People step onto this machine with muddy boots, so its plastic floor needs a non-slip covering, one set a machine, 1,000 a year. Datum: centre line and front axle, y rearward. The bonnet stands on the floor, 322 to each side back to y -70, with fixing tabs out to 344 at y -560 and -160. It then narrows to 190 at y 165. The seat box begins at y 395 and is 305 to each side. The floor runs from y -590 to the foot of the rear body at y 545, and is flat out to about 540 each side at the front and 590 at the rear. Floor screws M6 with 16 mm washers sit at x ±440, y -560, -160, 40 and 480, and may hold the covering too. A brake pedal stands at x -270, y 190, on a plate 104 wide and 40 long, and its cable enters the floor at y 130. Sun, fuel drips and hosing down are daily.

One piece can cover both walkways and the footwell, since the gap between bonnet and seat box joins them. That leaves fewer edges to lift than separate mats. I mould it in EPDM, which stands sun and water well; fuel drips must be wiped off, as it swells in petrol.

The sheet is 3 mm thick with cross ribs 1.5 higher, 24 wide at a pitch of 40. Ribs across the way of walking hold a boot, and moulding forms them with the sheet; flat stock would have to be bought ribbed and cut to waste.

The inner edge keeps 8 mm off the bonnet's tabs and 10 or more off the seat box. I leave out the ribs at y -560, -160, 40 and 480, so the eight screw washers press on flat rubber and the floor's own screws hold the mat. I ask the floor's designer for M6 x 25 screws at y -560, as at the other six places, instead of the M6 x 20 that suit a bare floor. A rectangular notch in the inner edge clears the pedal and its cable.

The front edge lies at y -580, and the outer edge runs from x 530 there to 580 at the rear, so the mat ends about 10 short of the floor's front end and of its flat's outer edge. A mat that began at y -375 and reached only x 458 to 540 would leave the front 215 of each walkway bare, and a strip along the outer edge, 90 wide in front and 50 at the rear, where a muddy boot can slip.

The part in CadQuery (millimetres):

```python
"""Floor mat."""

import math

import cadquery as cq

SIDES = (1, -1)


def both(half):
    """A whole outline from its half at +x."""
    return [*half, *[(-p[0], *p[1:]) for p in half[::-1] if p[0]]]


CLEAR = {3: 3.4, 4: 4.5, 5: 5.5, 6: 6.6, 8: 9, 10: 11, 12: 13.5, 16: 17.5}
POST_Y = (-560, -160)
STEP_Y = (40, 480)
MAT_X = 440
FLOOR_SCREWS = [(s * MAT_X, y) for s in SIDES for y in (*POST_Y, *STEP_Y)]
PEDAL = (-270, 190)


def outline(corners, z=0, inset=0):
    """A wire through counter-clockwise corners (x, y) or (x, y, radius), moved inward by inset."""
    points = [cq.Vector(c[0], c[1], z) for c in corners]
    up = cq.Vector(0, 0, 1)
    bends = []
    for i, corner in enumerate(corners):
        u = (points[i] - points[i - 1]).normalized()
        v = (points[(i + 1) % len(points)] - points[i]).normalized()
        turn = u.cross(v).z
        point = points[i] + (up.cross(u) + up.cross(v)) * (inset / (1 + u.dot(v)))
        if len(corner) == 3:
            radius = corner[2] - math.copysign(inset, turn)
            reach = radius * abs(turn) / (1 + u.dot(v))
            middle = point + (v - u).normalized() * (math.hypot(radius, reach) - radius)
            bends.append((point - u * reach, middle, point + v * reach))
        else:
            bends.append((point,))
    edges = []
    for bend, following in zip(bends, bends[1:] + bends[:1]):
        if len(bend) == 3:
            edges.append(cq.Edge.makeThreePointArc(*bend))
        edges.append(cq.Edge.makeLine(bend[-1], following[0]))
    return cq.Wire.assembleEdges(edges)


# mat, its walls drafted by 5 degrees
corners = both([(205, 180), (352, 70), (352, -580, 15), (530, -580, 15), (580, 535, 15), (320, 535, 10), (320, 385, 20)])
mat = cq.Workplane(
    obj=cq.Solid.makeLoft([outline(corners), outline(corners, 3, 3 * math.tan(math.radians(5)))], True)
)

# ribs
ribs = cq.Workplane("XY", origin=(0, 0, 3))
for s in SIDES:
    for y in range(-560, 521, 40):
        if y not in (*POST_Y, *STEP_Y):
            end = 520 + 0.045 * (y + 580)
            ribs = ribs.moveTo(s * (362 + end) / 2, y).rect(end - 362, 24)
for y in range(200, 361, 40):
    ribs = ribs.moveTo(0, y).rect(620, 24)
mat = mat.union(ribs.extrude(1.5, taper=20))

# floor screws
mat = mat.cut(cq.Workplane("XY").pushPoints(FLOOR_SCREWS).circle(CLEAR[6] / 2).extrude(3))

# pedal opening, narrowing downward
pedal = (
    cq.Workplane(cq.Plane((PEDAL[0], PEDAL[1] - 47, 5), (1, 0, 0), (0, 0, -1)))
    .placeSketch(cq.Sketch().rect(108, 146).vertices().fillet(6))
    .extrude(5, taper=5)
)

result = mat.cut(pedal)
```
